- A tracked robot's main belt runs round two wheels. This part holds two road wheels that carry the belt's lower run, and the screw that sets the belt's tension.
- Datum: the hull side plate's outer face; y from midway between the axles, z from the floor.
- Side plate: 6 mm thick, flat, and can be tapped M4 where needed. Its lower edge is at z = 32.
- Road wheel axles: 10 mm spigots, pressed in to 0.5 mm from the side plate, at y = ±32, z = 27.3. The wheels' middle is 27 mm off the side plate.
- Tension: the sliding wheel housing's rim stands at y = 59, z = 68, reaches 5 mm out from the side plate, and moves 2.5 mm each way. An M4 × 25 screw pushes it away from the middle.
- Belt teeth pass at z = 11. The hull's belly is at z = 29 and can be notched.
- Load: half of a 22.9 kg robot on one road wheel, times five for bumps: 560 N.
- Dust, grit and splashes.
- 100 a year.

One plate does both jobs, so the road wheels and the tension screw share one set of fixings. It is laser cut from 8 mm 6061-T6; the axle seats are then reamed, and the screw holes drilled and tapped.

The axle's seat sets the thickness. The 560 N acts 19 mm outside the plate, or 23 mm from its mid-thickness: 12.9 N m. Over the 7.5 mm that the spigot fills, this presses with about 145 MPa at the edge. A 5 mm plate would leave 4.5 mm and see some 420 MPa, past the alloy's yield.

The lower edge is at z = 18.5, 7.5 mm above the belt's teeth. As it hangs below the belly, both ends rise at 30 degrees, so that grit is ridden over and not caught.

A post 14 mm wide stands up at the sliding wheel's end and is tapped M4 at z = 68. Of the three M4 fixing holes, one sits at the foot of this post, close to the screw's thrust.

The part in build123d (millimetres):

```python
"""Wheel carrier. x is the brief's y, and y is its z; z = 0 bears on the side plate. Both ends are ramps; the post at the idle end is tapped for the jack screw."""

import math
from build123d import *

AXLE_Z = 68
PITCH, PULLEY_TEETH, IDLER_TEETH = 8, 48, 16
PITCH_R, IDLER_R = (PITCH * teeth / (2 * math.pi) for teeth in (PULLEY_TEETH, IDLER_TEETH))
HULL_LOW = 29
PAN_T = 3
PAN_IN = HULL_LOW + PAN_T
ROAD_Y, ROAD_Z = 32, AXLE_Z - PITCH_R + IDLER_R
CARRIER_T, CARRIER_Y, CARRIER_LOW, CARRIER_TOP, CARRIER_RAMP, CARRIER_ARCH = 8, 52, 18.5, 55, 30, (36, 14)
CARRIER_SCREWS = ((-12, 46), (12, 46), (45, 56))
JACK_POST = (14, 6)
ROAD_SPIGOT = 10
CLEAR = {3: 3.4, 4: 4.5, 5: 5.5, 6: 6.6}
X = Vector(1, 0, 0)
Y = Vector(0, 1, 0)


def at(origin, z_dir, x_dir=None):
    """A place whose z axis points along z_dir."""
    z_dir = Vector(z_dir)
    return Location(Plane(origin, x_dir or (Y if abs(z_dir.X) > 0.9 else X), z_dir))


post, over = JACK_POST
toe = CARRIER_Y - (HULL_LOW - CARRIER_LOW) / math.tan(math.radians(CARRIER_RAMP))
with BuildPart() as carrier:
    with BuildSketch() as face:
        Polygon((toe, CARRIER_LOW), (CARRIER_Y, HULL_LOW), (CARRIER_Y, AXLE_Z + over), (CARRIER_Y - post, AXLE_Z + over), (CARRIER_Y - post, CARRIER_TOP),
                (-ROAD_Y, CARRIER_TOP), (-CARRIER_Y, PAN_IN + over), (-CARRIER_Y, HULL_LOW), (-toe, CARRIER_LOW), align=None)
        fillet(face.vertices(), 3)
        with Locations((0, PAN_IN)):
            SlotOverall(*CARRIER_ARCH, mode=Mode.SUBTRACT)
    extrude(amount=CARRIER_T)
    with Locations((-ROAD_Y, ROAD_Z), (ROAD_Y, ROAD_Z)):
        Hole(ROAD_SPIGOT / 2)
    with Locations(*CARRIER_SCREWS):
        Hole(CLEAR[4] / 2)
    with Locations(at((CARRIER_Y, AXLE_Z, CARRIER_T / 2), X)):
        Hole(4 / 2, post)

result = carrier.part
```
